- 48 per gripper, 9,600 a year. It carries a bottle-gripping socket, feeds it air, and slides up when a bottle stands high.
- Datum: top of the socket's neck at rest; heights upward.
- Socket: a G1/4 port, 29 mm deep.
- Guide: a brass bush of 16 mm bore from 112 to 232 mm. The stem may rise 20 mm and must then stop against the bush's foot.
- Top: a G1/4 air fitting, 12 mm deep, which rests on the bush at 232 mm.
- A spring of 21 mm inside diameter surrounds it.
- Air at 3 bar, 6 at most.
- Side load: 24 N, acting 260 mm below the datum. Wet hall, three shifts.

Air must pass along the part, so it starts as drawn tube with a 6 mm bore, and the lathe does the rest.

The upper part is 15.9 mm across and runs in the bush with 0.1 mm of play. Below 92 mm it is 18 mm. That shoulder meets the bush's foot after exactly 20 mm of rise, and still clears the spring.

Both ends carry G1/4 threads, 29 mm long in the socket and 11 mm in the fitting. The weakest section is the lower thread's relief, 11 mm across. The side load bends it with 24 × 0.26 = 6.2 N m, about 52 MPa. 7075 takes that with a wide margin and keeps 48 stems light. Bare aluminium would wear in the brass, so the stem is hard anodised.

The part in FreeCAD (millimetres):

```python
"""Stem."""

import FreeCAD as App
import Part
from FreeCAD import Vector

G14, G14_PITCH = 13.157, 1.337  # ISO 228 G1/4
PLATE_THICK = 15
PROFILE = 50
POST_LONG = 114
MOUTH_DOWN = 517
HEAD_YIELD = 20
SOCKET_NECK = 111
SOCKET_PORT = 29
STEM = 15.9
STEM_SHANK = 18
STEM_BORE = 6
STEM_THREAD = 11
GUIDE_FLANGE = 5
GUIDE_TAIL_LONG = 100
PLATE_UNDER = MOUTH_DOWN - 2 * PLATE_THICK - PROFILE - POST_LONG
STEM_LONG = PLATE_UNDER + PLATE_THICK + GUIDE_FLANGE - SOCKET_NECK


def half_section(*points):
    """A turned outline of (radius, z) points, to revolve about Z."""
    corners = [Vector(r, 0, z) for r, z in points]
    return Part.Face(Part.makePolygon(corners + corners[:1]))


def stud_outline(d, pitch, long, shoulder, way=1):
    """From the tip of a threaded end, with its chamfer and relief, to the shoulder."""
    root, tip = d / 2 - 0.8 * pitch, shoulder + way * long
    return [(root, tip), (d / 2, tip - way * 0.8 * pitch), (d / 2, shoulder + way * relief(pitch)), (root, shoulder + way * relief(pitch)), (root, shoulder)]


def relief(pitch):
    return 3 if pitch < 1.6 else 2 * pitch


STEM_STOP = PLATE_UNDER - GUIDE_TAIL_LONG - SOCKET_NECK - HEAD_YIELD
STEM_JOURNAL = [(STEM / 2, STEM_LONG), (STEM / 2, STEM_STOP), (STEM_SHANK / 2, STEM_STOP)]

stem = half_section((STEM_BORE / 2, -SOCKET_PORT), *stud_outline(G14, G14_PITCH, SOCKET_PORT, 0, -1), (STEM_SHANK / 2, 0), *STEM_JOURNAL[::-1],
                    *stud_outline(G14, G14_PITCH, STEM_THREAD, STEM_LONG)[::-1], (STEM_BORE / 2, STEM_LONG + STEM_THREAD)).revolve(Vector(0, 0, 0), Vector(0, 0, 1), 360)

result = stem
Part.show(result)
```
